This is the moving plate of a motor's power-off brake. Six springs, 840 N together on a 96 mm circle, push it against a rotating friction lining; a ring magnet behind pulls it off again by 0.2 mm.

Take the rubbed face as datum:
- The lining touches between 68 and 86 mm diameter.
- The magnet's poles run from 43 to 65 and from 85 to 108 mm diameter.
- A splined hub, 51 mm across, turns on the same axis and reaches 3 mm past the datum toward the magnet. Wear brings the plate 0.25 mm closer to it.
- A 42 mm bearing must pass through at assembly.
- Three 8 mm posts at 30°, 150° and 270° on the 96 mm circle guide the plate and stop it turning against 11 N m. Their length will be cut to suit your thickness.

Surroundings allow 110 mm across and 9 mm of thickness. Quantity: 3,000 yearly.

The plate is part of a magnetic circuit and slides on its own edge, so it is laser cut from mild steel, S235, and then ground flat on both faces: any warp would eat into a 0.2 mm gap.

It is 107 mm across and 7.8 mm thick. The hub would run into a plain plate, so the rubbed side has a recess 54 mm across and 5 mm deep, turned after the laser cutting and before the faces are ground. That leaves 2 mm to the hub when new and 1.75 when worn. Behind the recess a 2.8 mm lip reaches in to a 43 mm bore, so the whole inner pole still faces steel and the bearing still passes.

Three slots, open at the rim and 8.3 mm wide, fit the posts with 0.3 mm of play. Each post takes 11 / 0.048 / 3 = 76 N, little enough for the plain cut edge. Open slots also tolerate small errors in the posts' radius.

The model, in CadQuery:

```python
"""Armature. z = 0 is the face that the lining rubs."""

import cadquery as cq

BRAKE_D = 108
BRAKE_BORE = 43
BRAKE_PCD = 96  # springs, spacers and screws
ARMATURE_T = 7.8
PLATE_BORE = 54
RECESS_DEPTH = 5  # in the armature, for the hub; the lip behind it covers the whole inner pole
SPACER_D = 8
SPACER_PLAY = 0.3
SPACER_START = 30
SPACER_COUNT = 3

slots = (
    cq.Workplane("XY")
    .polarArray(BRAKE_PCD / 2 + SPACER_D, SPACER_START, 360, SPACER_COUNT)
    .slot2D(3 * SPACER_D + SPACER_PLAY, SPACER_D + SPACER_PLAY)
    .extrude(ARMATURE_T)
)
recess = cq.Workplane("XY").circle(PLATE_BORE / 2).extrude(RECESS_DEPTH)

plate = (
    cq.Workplane("XY")
    .circle(BRAKE_D / 2 - 0.5)
    .circle(BRAKE_BORE / 2)
    .extrude(ARMATURE_T)
    .cut(slots)
    .cut(recess)
)

result = plate
```
